In the plastic cover of a submerged dry box, a 43.7 mm port has to be closed round the 8 mm shaft of a pump motor. The motor hangs from this part by three M3 sealing screws, each with an O-ring under its head, on a 31 mm circle. It has a 37 mm face with a 12 mm pilot, 2.4 mm high, and gives off up to 15 W, which must reach the water. The port's mouth is a 51 mm ring with a 46.6 mm counterbore, 2.9 mm deep, for a 43 x 2 mm O-ring, and three 2.9 mm screws at 30 mm radius, 90 degrees apart. Two 8 x 16 x 5 mm lip seals must sit on the shaft, below an impeller that starts 27 mm above the mouth. Expect chlorinated water at 2.5 m depth, and 30,000 a year.

Heat picks the material. Through 3 mm of glass-filled plastic behind a 37 mm face, 15 W would need about 140 K; through stainless steel 316 it needs under 3 K, and 316 suits pool water. At 30,000 a year, moulding from metal powder and sintering gives the shape without turning it from bar.

A 3 mm plate lies on the port's ring, with three ears for its screws. Below it an 8 mm skirt of 43.4 mm diameter enters the port and surrounds the motor's front. The gap to the counterbore is 1.6 mm, which squeezes the 2 mm O-ring by 20 %.

Above the plate a hub rises to 15.5 mm and holds both lip seals, one on the other. Its wall is 2.75 mm, close to the plate's 3 mm, which helps the part to shrink evenly in the furnace; only the ring under the seals is thicker, 5.5 mm, and sets the time for driving out the binder. The seal bore opens at the top with a small lead-in for pressing. Left as sintered, with a mould's draft from 15.96 to 15.78 mm, it would be up to 0.22 mm under the straight 16 H8 that these seals need in steel, and sintering holds such a bore only to about 0.05 to 0.08 mm either way. So the mould makes the bore 15.7 mm, and after sintering it is bored straight to 16 H8. The model shows it finished, at 16 mm.

The model, in FreeCAD:

```python
"""Pump flange. Of stainless steel: it leads the pump motor's 10 to 15 W into the water, at about 1 K/W with the joint to the motor and the water's film."""

import math
import FreeCAD as App
import Part
from FreeCAD import Vector

SMALL_CLEAR = 3.4
BOX_WALL = 3
PORT_BORE = 43.7
PORT_RING = 51
PORT_SCREW_R = 30
PORT_EARS = (-90, 0, 90)
MOTOR_D = 37
MOTOR_SCREW_R = 15.5
MOTOR_SCREWS = (60, 180, 300)
SEAL_D = 16
SEAL_WIDE = 5
SEAL_AT = 5.5


def polar(r, angle):
    return r * math.cos(math.radians(angle)), r * math.sin(math.radians(angle))


def hole(x, y, mouth, end, d):
    return Part.makeCylinder(d / 2, end - mouth, Vector(x, y, mouth))


def turned(*points):
    """A solid of revolution about Z through (r, z)."""
    outline = Part.makePolygon([Vector(r, 0, z) for r, z in [*points, points[0]]])
    return Part.Face(outline).revolve(Vector(0, 0, 0), Vector(0, 0, 1), 360)


def ear(angle):
    """A round-ended ear that reaches from inside the ring out around its screw."""
    a, b = Vector(PORT_SCREW_R - 10, -4, 0), Vector(PORT_SCREW_R, -4, 0)
    c, d = Vector(PORT_SCREW_R, 4, 0), Vector(PORT_SCREW_R - 10, 4, 0)
    outline = Part.Wire([
        Part.LineSegment(a, b).toShape(),
        Part.Arc(b, Vector(PORT_SCREW_R + 4, 0, 0), c).toShape(),
        Part.LineSegment(c, d).toShape(),
        Part.LineSegment(d, a).toShape(),
    ])
    solid = Part.Face(outline).extrude(Vector(0, 0, BOX_WALL))
    return solid.rotated(Vector(0, 0, 0), Vector(0, 0, 1), angle)


r, top, bore, pilot = PORT_BORE / 2 - 0.15, SEAL_AT + 2 * SEAL_WIDE, SEAL_D / 2, SEAL_D / 2 + 2.75  # the seal bore is shown finished: moulded at 15.7, bored to 16 H8 after sintering

flange = Part.makeCylinder(PORT_RING / 2, BOX_WALL)
flange = flange.multiFuse([ear(a) for a in PORT_EARS]).removeSplitter()
flange = flange.multiFuse([
    turned((MOTOR_D / 2 + 0.3, 0), (r, 0), (r - 0.07, -7.2), (r - 0.6, -8), (MOTOR_D / 2 + 0.45, -8)),
    turned((0, BOX_WALL), (pilot, BOX_WALL), (pilot - 0.12, top - 0.6), (pilot - 0.7, top), (0, top)),
]).removeSplitter()
flange = flange.cut(turned((0, 0), (6.1, 0), (6.1, 2.6), (4.4, 2.6), (4.4, SEAL_AT), (bore, SEAL_AT), (bore, top - 0.5), (bore + 0.4, top), (0, top)))
for a in MOTOR_SCREWS:
    flange = flange.cut(hole(*polar(MOTOR_SCREW_R, a), 0, BOX_WALL, 3.2))
for a in PORT_EARS:
    flange = flange.cut(hole(*polar(PORT_SCREW_R, a), 0, BOX_WALL, SMALL_CLEAR))

result = flange.removeSplitter()
Part.show(result)
```
